This part carries the drive, horn and cover of a walking toy on its deck. Datum: deck top at the toy's centre; x rearward, y right, z up, in mm.
- Deck: 2.3 thick, 4.5 holes at x ±44, y ±11; pressed in by hand. A moulding mark stands at x 12, y 0.
- Gearmotor, lowered in: x −15.3 to 48.8, y −13.1 to 9.6, underside z 5.5, lower edges rounded to 5 ahead and 8 behind. Its motor housing reaches y 22.5 between x 25 and 48.4, above z 7.6. The cover keeps it down.
- Horn rocker, lowered in: 4.2 trunnions on an axis at x −40.5, z 9, reaching y ±12; body within y ±5.7. A jam pushes the left trunnion lengthwise with 183 N. The cover keeps them down.
- Cover: four studs with 2.2 pins, 4 long, seated at z 22; x −26.6, y ±10.5 and x 20.7, y ±18.5.
- Side plates: outside y ±25.5, except an 8 wide tab at x 0 reaching y ±22, to be held level about the drive shaft that the plate carries at x 0, z 22, and tails reaching y ±20.5 behind x 30 (left) and 39.5 (right).
- 50,000 a year.

Gearmotor, rocker and cover arrive from above, so this is one open moulding in ABS: a 1.6 mm plate with 1.4 mm ribs, all drafted one way.

The gearmotor stands on two cross ribs at z 5.5, inside a pocket that rises to z 11, with 0.14 mm of play a side and 0.2 ahead. Behind, its rounded lower edge leaves 0.8, so there only the drive shaft, which runs in the side plates, keeps it in place. The right wall drops to z 7 where the motor housing passes.

The trunnions lie in slots open at the top. The cheek ahead of the left one is about 4.1 mm long and 2.8 mm thick, so a jam shears it with 183 / 11.5 = 16 MPa; bending reaches about 27 MPa near the slot's round foot.

Four standoffs rise to z 22. They are cored from below to avoid thick plastic, and their hexagonal sockets have crush ribs for the stud pins. The deck pegs are hollow hexagons, 4.7 mm over the corners: only six corners are crushed in a 4.5 mm hole, which keeps the push low.

Notches with 0.3 mm of play take the side plates' tabs, cut-back rear corners clear their tails, and a 6 mm hole clears the moulding mark.

The part in build123d (millimetres):

```python
"""Motor base."""

import math
from build123d import *

DRAFT, RIB_DRAFT, SHUT_DRAFT = 1, 0.6, 3
CRUSH, CRUSH_R = 0.2, 0.35  # push fits grip by ribs in the socket or by a peg's six corners: their interference across, and a rib's radius
SLIP, PATTERN_SLIP = 0.06, 0.16  # room between the ribs, for one plug and for a set of them
LAND = 2.9
LEAD_IN = 0.4
HOLE_D, HOLE_PITCH = 4.5, 11
HOLE_ROW = 4 * HOLE_PITCH
SPRUE_AT = (12, 0)
PLATE, RIB, PEG_L = 1.6, 1.4, 3
MOTOR_BASE_X, MOTOR_BASE_Y, TAIL_Y, TAIL_FROM = 50, 25, 20, {-1: 29.5, 1: 39}
POCKET_H, POCKET_PLAY, CRADLES = 11, 0.1, (0, 30)
STANDOFFS, STANDOFF_D = [(-26.6, -10.5), (-26.6, 10.5), (20.7, -18.5), (20.7, 18.5)], 5.6
STANDOFF_H = 22
CROSS_RIB_H, TEE_X, TEE_Y = 9, (-30, -18.5), 17.6
SEAT_FRONT, SEAT_T = -46.9, 2.8
PILOT_W, PILOT_L, PILOT_PLAY = 8, 3, 0.3  # a tab of each side plate lies in a notch here, which keeps the plate level about the drive shaft
LEG_BASE_Y = (25.5, 57)
MOTOR_BASE_PEGS = [(x * HOLE_ROW, y * HOLE_PITCH) for x in (-1, 1) for y in (-1, 1)]
AXIS_Z = 22
STUD_D = 2.2
STUD_L = 4
CORE_D = 2
TRUNNION = (-40.5, 9)
TRUNNION_D = 4.2
ROCKER_HALF = 5.7
MODULE = 0.5
PINION_Z = 10
WHEEL_Z = 38
OUTPUT_Z = 42
MESH_PLAY = 0.02
TRAIN_SLOPE = -8
CASE_X = (-15.3, 48.8)
CASE_Z = (5.5, 34.6)
CASE_Y = {-1: -13.1, 1: 9.6}
CUT = Mode.SUBTRACT


def lean(height, angle=DRAFT):
    return height * math.tan(math.radians(angle))


def polar(start, length, angle):
    return (start[0] + length * math.cos(math.radians(angle)), start[1] + length * math.sin(math.radians(angle)))


OUTPUT = (0, AXIS_Z)
GEAR_B = polar(OUTPUT, MODULE * (OUTPUT_Z + PINION_Z) / 2 + MESH_PLAY, TRAIN_SLOPE)
GEAR_A = polar(GEAR_B, MODULE * (WHEEL_Z + PINION_Z) / 2 + MESH_PLAY, TRAIN_SLOPE)
MOTOR = polar(GEAR_A, MODULE * (WHEEL_Z + PINION_Z) / 2 + MESH_PLAY, TRAIN_SLOPE)


def oblong(x0, x1, y0, y1, r=0):
    with BuildSketch() as s:
        with Locations(((x0 + x1) / 2, (y0 + y1) / 2)):
            RectangleRounded(abs(x1 - x0), abs(y1 - y0), r) if r else Rectangle(abs(x1 - x0), abs(y1 - y0))
    return s.sketch


def discs(d, *places):
    with BuildSketch() as s:
        with Locations(*(places or [(0, 0)])):
            Circle(d / 2)
    return s.sketch


def hexagon(flats, *places):
    with BuildSketch() as s:
        with Locations(*(places or [(0, 0)])):
            RegularPolygon(flats / 2, 6, major_radius=False)
    return s.sketch


def cornered(bore, *places):
    """The section of pegs whose six corners are crushed in a round hole."""
    return hexagon((bore + CRUSH) * math.cos(math.radians(30)), *places)


def slot(length, width, at=(0, 0), angle=0):
    with BuildSketch() as s:
        with Locations(at):
            SlotOverall(length, width, rotation=angle)
    return s.sketch


def socket(shape, width, *places, slip=SLIP, count=3, turn=90):
    """The section of round, square or hexagonal holes with crush ribs, for plugs of that width."""
    with BuildSketch() as s:
        add(shape(width + slip, *places))
        with Locations(*(places or [(0, 0)])):
            with PolarLocations((width - CRUSH) / 2 + CRUSH_R, count, turn):
                Circle(CRUSH_R, mode=CUT)
    return s.sketch


def outline(points, radii=0):
    """A closed polygon; radii rounds all corners, or each by its own."""
    radii = radii if isinstance(radii, (list, tuple)) else [radii] * len(points)
    corners = list(zip(points, radii))
    if sum(a[0] * b[1] - b[0] * a[1] for a, b in zip(points, points[1:] + points[:1])) < 0:
        corners.reverse()
    with BuildSketch() as s:
        Polygon(*[p for p, r in corners], align=None)
        for p, r in corners:
            if r:
                fillet(s.vertices().sort_by_distance((*p, 0))[0], r)
    return s.sketch


def draw(sketch, z0, z1, draft=DRAFT, mode=Mode.ADD, on=Plane.XY):
    """Extrudes the sketch from z0 to z1, up or down; its sides lean in by the draft on the way."""
    with BuildPart(mode=Mode.PRIVATE) as feature:
        extrude(sketch, abs(z1 - z0), dir=(0, 0, 1), taper=draft)
        if z1 < z0:
            mirror(about=Plane.XY, mode=Mode.REPLACE)
    add(feature.part.moved(Location(on) * Pos(0, 0, z0)), mode=mode)


def across(sketch, y0, y1, draft=0, mode=Mode.ADD):
    """The same across the body, for a sketch in x and z."""
    draw(sketch, -y0, -y1, draft, mode, Plane.XZ)


def peg(sketch, z0, z1, lead=0.35):
    """A parallel peg whose end has a lead-in."""
    neck = z1 - math.copysign(lead, z1 - z0)
    draw(sketch, z0, neck, 0)
    draw(sketch, neck, z1, 40)


def plug(sketch, z0, z1, mode=Mode.ADD):
    """A long plug, or its socket: a parallel land that grips, then draft."""
    land = z0 + math.copysign(LAND, z1 - z0)
    draw(sketch, z0, land, 0, mode)
    draw(sketch, land, z1, DRAFT * (0.75 if mode == CUT else 1), mode)


def deck_pegs(places):
    peg(cornered(HOLE_D, *places), 0, -PEG_L)
    draw(discs(CORE_D, *places), -PEG_L, 0, 0, CUT)


def pilot(play):
    """The tab of the right side plate, with its nose tapered; with play, the notch for it."""
    half, root, nose = (PILOT_W + play) / 2, LEG_BASE_Y[0], MOTOR_BASE_Y - PILOT_L - play
    return outline([(-half, root), (-half, nose + 1.4), (0.8 - half, nose), (half - 0.8, nose), (half, nose + 1.4), (half, root)])


def standoff_cores():
    with BuildPart() as p:
        draw(discs(STANDOFF_D - 2.2, *STANDOFFS), 0, STANDOFF_H - STUD_L - 0.6, RIB_DRAFT)
    return p.part


X, Y = MOTOR_BASE_X, MOTOR_BASE_Y
x0, x1 = CASE_X[0] - POCKET_PLAY, CASE_X[1] + POCKET_PLAY
y0, y1 = CASE_Y[-1] - POCKET_PLAY, CASE_Y[1] + POCKET_PLAY
front_row, seat_y = STANDOFFS[0][0], ROCKER_HALF + 0.25
with BuildPart() as p:
    draw(outline([(-X, -Y), (TAIL_FROM[-1], -Y), (TAIL_FROM[-1], -TAIL_Y), (X - 3, -TAIL_Y), (X + 0.5, -15), (X + 0.5, 15), (X - 3, TAIL_Y), (TAIL_FROM[1], TAIL_Y), (TAIL_FROM[1], Y), (-X, Y)],
                 [14, 1, 3, 1, 1, 1, 1, 3, 1, 14]), 0, PLATE, 0)
    draw(discs(6, SPRUE_AT), 0, PLATE, 0, CUT)  # clears the deck's moulding mark
    for turn in (0, 180):
        draw(pilot(PILOT_PLAY).moved(Rot(0, 0, turn)), 0, PLATE, 0, CUT)
    # pocket of the gearmotor, low where the motor cup passes
    draw(oblong(x0 - RIB, x1 + RIB, y0 - RIB, y1 + RIB, 1.5), PLATE, POCKET_H, RIB_DRAFT)
    spread = lean(POCKET_H - PLATE, RIB_DRAFT)
    draw(oblong(x0 - spread, x1 + spread, y0 - spread, y1 + spread, 0.3), POCKET_H, PLATE, RIB_DRAFT, CUT)
    mouth = spread + LEAD_IN
    draw(oblong(x0 - mouth, x1 + mouth, y0 - mouth, y1 + mouth, 0.8), POCKET_H, POCKET_H - LEAD_IN - 0.1, 45, CUT)
    draw(oblong(MOTOR[0] - 12.5, X + 5, -4, Y), POCKET_H, CASE_Z[0] + 1.5, SHUT_DRAFT, CUT)
    for x in CRADLES:
        draw(oblong(x - RIB / 2, x + RIB / 2, y0 - 0.5, y1 + 0.5), PLATE, CASE_Z[0], RIB_DRAFT)
    # seats of the rocker
    seat_top = TRUNNION[1] + TRUNNION_D / 2
    for s in (-1, 1):
        draw(oblong(SEAT_FRONT, front_row, s * seat_y, s * (seat_y + RIB + 0.4)), PLATE, seat_top - 0.2, RIB_DRAFT)
        draw(oblong(SEAT_FRONT - 0.05, TRUNNION[0] + 6, s * (seat_y - 0.05), s * (seat_y + SEAT_T)), PLATE, seat_top, RIB_DRAFT)
        draw(oblong(front_row, x0 - RIB / 2, s * 4.2, s * (4.2 + RIB)), PLATE, 7, RIB_DRAFT)
    across(slot(20, TRUNNION_D + 0.25, (TRUNNION[0], TRUNNION[1] + 10 - TRUNNION_D / 2 - 0.12), 90), -9, 9, mode=CUT)
    across(outline([(TRUNNION[0] + k * (TRUNNION_D / 2 + out), seat_top - drop) for k, out, drop in ((-1, 0.6, 0), (-1, 0, 0.8), (1, 0, 0.8), (1, 0.6, 0))]), -9, 9, mode=CUT)
    # cross rib, with a tee at its left end
    draw(oblong(front_row - RIB / 2, front_row + RIB / 2, -TEE_Y, STANDOFFS[1][1]), PLATE, CROSS_RIB_H, RIB_DRAFT)
    draw(oblong(*TEE_X, -TEE_Y - RIB / 2, -TEE_Y + RIB / 2), PLATE, CROSS_RIB_H, RIB_DRAFT)
    # standoffs of the cover
    draw(discs(STANDOFF_D + 0.4, *STANDOFFS), PLATE, STANDOFF_H, RIB_DRAFT)
    for (x, y), wall in zip(STANDOFFS[2:], (y0 - RIB / 2, y1 + RIB / 2)):
        draw(oblong(x - RIB / 2, x + RIB / 2, y, wall), PLATE, CROSS_RIB_H, RIB_DRAFT)
    add(standoff_cores(), mode=CUT)
    plug(socket(hexagon, STUD_D, *STANDOFFS, slip=PATTERN_SLIP), STANDOFF_H, STANDOFF_H - STUD_L - 1, CUT)
    deck_pegs(MOTOR_BASE_PEGS)

result = p.part
```
